A 32 mm air cylinder has a piston in two halves, clamped on a rod. This is the front half, which carries the seal. Distances run back from its front face.

- Rod: an 11.96 mm shoulder bears on the front face; a 6 mm spigot passes through. An O-ring 6 × 1.5 must seal this joint.
- Piston seal: groove 24 mm in diameter, 3 mm wide.
- Rear half: its 20.8 mm hub bears on this part at 5.5; its flange starts at 10.7.
- Ring magnet 27 × 21 × 4 sits round the hub, also against this part at 5.5.
- Guide band: 29.5 mm inside, 31.94 outside, 4.8 long, held between the halves. It alone may touch the bore.
- A stop ring, 19 to 25 mm in diameter, strikes the front face.
- 804 N push plus 2.1 kN of clamp.
- Quantity: 10,000 a year.

Seal groove, band seat and centre hole must run true to each other, so all are turned in one chucking, from 6061-T6 bar for low moving mass.

The part is 10.5 mm long, which leaves 0.2 mm to the rear half's flange, so the clamp closes on the hub. A 27.2 mm pocket, 5 mm deep, takes magnet and hub. Round it, the 29.5 mm band seat leaves a 1.15 mm wall. In front of the seat the diameter is 31.4 mm, 0.3 mm a side off the bore, and its step holds the band.

The seal groove lies 1.3 mm behind the front face. The O-ring sits in an open recess, 9.6 mm wide and 1.2 mm deep, which the rod's shoulder closes; a boring tool reaches it easily. The shoulder keeps 40 mm² of contact, so clamp and push together give at most 2,900 / 40 = 73 MPa.

The part in CadQuery (millimetres):

```python
"""Piston front.

z = 0 is the rear face, where the magnet pocket opens; the front face, from which the brief measures, is at z = 10.5.
"""

import cadquery as cq

GAP = 0.2  # play of caged pieces
BREAK = 0.2
M6 = 6
GLAND_DEPTH = 1.2
PISTON_L, PISTON_D, PISTON_GLAND_D = 12, 31.4, 9.6
FLANGE_L = 1.3
MAGNET_D = 27
MAGNET_L = 4
REAR_L = FLANGE_L + GLAND_DEPTH + MAGNET_L  # an O-ring on the hub presses the magnet onto the pocket's floor
FRONT_L, POCKET_L = PISTON_L - FLANGE_L - GAP, REAR_L - FLANGE_L - GAP
POCKET_D = MAGNET_D + GAP
BAND_SEAT = 29.5
SEAL_ROOT, SEAL_GROOVE_Z, SEAL_GROOVE_W = 24, 6.2, 3
SPIGOT_D = M6

piston = (
    cq.Workplane("XY")
    .circle(BAND_SEAT / 2)
    .extrude(POCKET_L)
    .faces("<Z")
    .edges()
    .chamfer(BREAK)
    .faces(">Z")
    .workplane()
    .circle(PISTON_D / 2)
    .extrude(FRONT_L - POCKET_L)
    .faces(">Z")
    .edges()
    .chamfer(BREAK)
)

seal_groove = (
    cq.Workplane("XY", origin=(0, 0, SEAL_GROOVE_Z))
    .circle(PISTON_D / 2)
    .circle(SEAL_ROOT / 2)
    .extrude(SEAL_GROOVE_W)
)
piston = piston.cut(seal_groove)

# Magnet pocket, centre hole, and an open O-ring recess that the rod's shoulder closes
piston = (
    piston.faces("<Z")
    .workplane(origin=(0, 0, 0))
    .cboreHole(SPIGOT_D, POCKET_D, POCKET_L)
    .faces(">Z")
    .workplane(origin=(0, 0, 0))
    .hole(PISTON_GLAND_D, GLAND_DEPTH)
)

result = piston
```
